Design the front of a hood that lays a carton's leading top flap back as the carton runs under it at 0.38 m/s.

Heights are from the carton's top edge, and lengths from the front end of the beam that carries the hood.
- The flap stands 86 mm high, in 3 mm card. It must stay down until the carton halts, with its leading edge at 272 mm.
- The long side flaps, once folded, leave about 120 mm between them. The hood passes through that gap, with a 2 mm side sheet on each side of this piece.
- The beam inside is 50 mm square, with its centre at 285 mm.
- A folding arm and its link swing out through the front. They fill 15 to 36.5 mm to the rear of the middle plane, at heights of about 20 to 160 mm. The pin that joins them swings out too, and its head and thread fill 8.9 to 37.5 mm.
- 20 a year.

One strip of 2 mm stainless 304, laser cut and bent three times, makes all four faces: top, upright front, ramp and sole. The flap then slides over bends and never meets a seam.

The strip is 106 mm wide. With both side sheets it measures 110 mm, which leaves 4 to 5 mm a side between the long flaps. The ramp lies at 50 degrees and runs from 169 mm down to 7 mm above the carton's edge, so it catches the 86 mm flap near half its own height. The sole carries on flat for 136 mm and holds the flap until the carton halts. At 7 mm it clears the 3 mm card by 4 mm.

The folding arm needs a slot in the ramp. It is 34.5 mm wide and about 189 mm long, and leaves 9 mm beside the arm and 4 mm beside the link. The pin that joins them is the tightest, with about 3 mm at each end. The slot stops short of both bends, so the strip stays whole there.

CAD program (CadQuery, mm):

```python
"""Hood wrap. The wedge that lays the leading flap back; z points along the carton's way.
z = 0 is the hood's front face, 5 mm in front of the beam's front end. x points down from the floor, so the carton's top edge is at x = -1205; y points to the rear from the middle plane."""

import math
import cadquery as cq


def sin(degrees):
    return math.sin(math.radians(degrees))


def tan(degrees):
    return math.tan(math.radians(degrees))


CLOSER = 50
HOOD_T = 2
HOOD_W = 106
HOOD_TOP = 1560
HOOD_CHIN = 1374
HOOD_SOLE = 1212
HOOD_SLOPE = 50
FOLDER_GAP = 1.5
KICKER_T = 10
FOLDER_Y = CLOSER / 2 + FOLDER_GAP

t, y = HOOD_T, HOOD_W / 2
run = HOOD_CHIN - HOOD_SOLE
rise = run / tan(HOOD_SLOPE)
# from the sharp outer corners to the ends of the bends
chin_bend = 2 * t * tan((90 - HOOD_SLOPE) / 2)
sole_bend = 2 * t * tan(HOOD_SLOPE / 2)
slope = run / sin(HOOD_SLOPE) - chin_bend - sole_bend
top_end = 2 * t + 160
sole_end = rise + sole_bend + 136

outer = [(-HOOD_TOP, 0), (-HOOD_CHIN, 0), (-HOOD_SOLE, rise)]
inner = [
    (-HOOD_SOLE - t, rise + sole_bend / 2),
    (-HOOD_CHIN - chin_bend / 2, t),
    (-HOOD_TOP + t, t),
]
wrap = (
    cq.Workplane("XZ")
    .polyline(
        [(-HOOD_TOP, top_end), *outer, (-HOOD_SOLE, sole_end), (-HOOD_SOLE - t, sole_end), *inner, (-HOOD_TOP + t, top_end)]
    )
    .close()
    .extrude(y, both=True)
)
for corners, radius in ((inner, t), (outer, 2 * t)):
    for x, z in corners:
        wrap = wrap.edges(cq.selectors.NearestToPointSelector((x, 0, z))).fillet(radius)

# the slot for the folding arm (the kicker), its link and their pin
ramp = cq.Plane(origin=(-HOOD_CHIN, 0, 0), xDir=(run, 0, rise), normal=(-rise, 0, run))
near, far = 6, FOLDER_Y + KICKER_T + 4
low, high = chin_bend + 7.5, chin_bend + slope - 12
slot = cq.Sketch().rect(high - low, far - near).vertices().fillet(2)
wrap = wrap.cut(
    cq.Workplane(ramp).center((low + high) / 2, (near + far) / 2).placeSketch(slot).extrude(t)
)

result = wrap
```
